One curved skirt a year is to close the rear edge of a small indoor robot's base, so that air blown between the base's two skins leaves through the deck and not at the edge. The base's round edge has a radius of 138 mm and spans 103 degrees between two flat flanks. It offers glue faces from 9 to 18 mm above the floor and again from 32 mm upward. The skirt must stay 3 mm clear of the floor. It should also reach past the round edge at both ends, behind the two wheels, whose discs have a radius of 65 mm, an axle 65 mm up and 3 mm ahead of the base's centre, and stand 118.5 to 125.5 mm from the middle line.

A strip that follows a 138 mm radius can be cut flat and bent, which needs a simple form and no mould. I take 2 mm plywood, bent hot: its outer face stretches by about 1 / 139, or 0.7%.

The strip is 30 mm high. Starting 3 mm above the floor, it ends at 33 mm, so it covers the lower glue face fully and overlaps the upper one by 1 mm. That upper joint is narrow; it closes the gap, while the lower one carries the skirt.

The arc spans 121 degrees, 9 more than the round edge at each end. The ends then stand out to 122 mm from the middle line, behind the wheels, and clear the tyres by more than 10 mm. The top corners at both ends are cut off, 11 mm along and 15 mm down.

CAD program (build123d, mm):

```python
"""Rear skirt. The base's centre is x = y = 0, y points to the robot's rear, and z = 0 is the skirt's lower edge, 3 mm above the floor.
make_front_skirt makes the plain strip, before its top corners are cut off."""

from math import cos, radians, sin
from build123d import *

SIDES = (-1, 1)  # the robot's right and left, as y points to its rear
CUT = Mode.SUBTRACT
THIN_PLY = 2
CORE_R = 138
SKIRT_H, SKIRT_ARC, SKIRT_NOSE = 30, 121, (11, 15)  # the rear skirt's top corners are cut off


def polar(r, angle):
    return r * cos(radians(angle)), r * sin(radians(angle))


def make_front_skirt():
    with BuildPart() as skirt:
        with BuildSketch(Plane.XZ.rotated((0, 0, 90 - SKIRT_ARC / 2))):
            with Locations((CORE_R, 0)):
                Rectangle(THIN_PLY, SKIRT_H, align=Align.MIN)
        revolve(axis=Axis.Z, revolution_arc=SKIRT_ARC)
    return skirt.part


long, high = SKIRT_NOSE
with BuildPart() as skirt:
    add(make_front_skirt())
    for side in SIDES:
        radial = polar(1, 90 - side * SKIRT_ARC / 2)
        with BuildSketch(Plane((CORE_R * radial[0], CORE_R * radial[1], SKIRT_H), x_dir=(-radial[1], radial[0], 0), z_dir=(*radial, 0))):
            Polygon((-side * long, -2 * high), (side * 2 * long, high), (-side * long, high), align=None)
        extrude(amount=2 * THIN_PLY, both=True, mode=CUT)

result = skirt.part
```
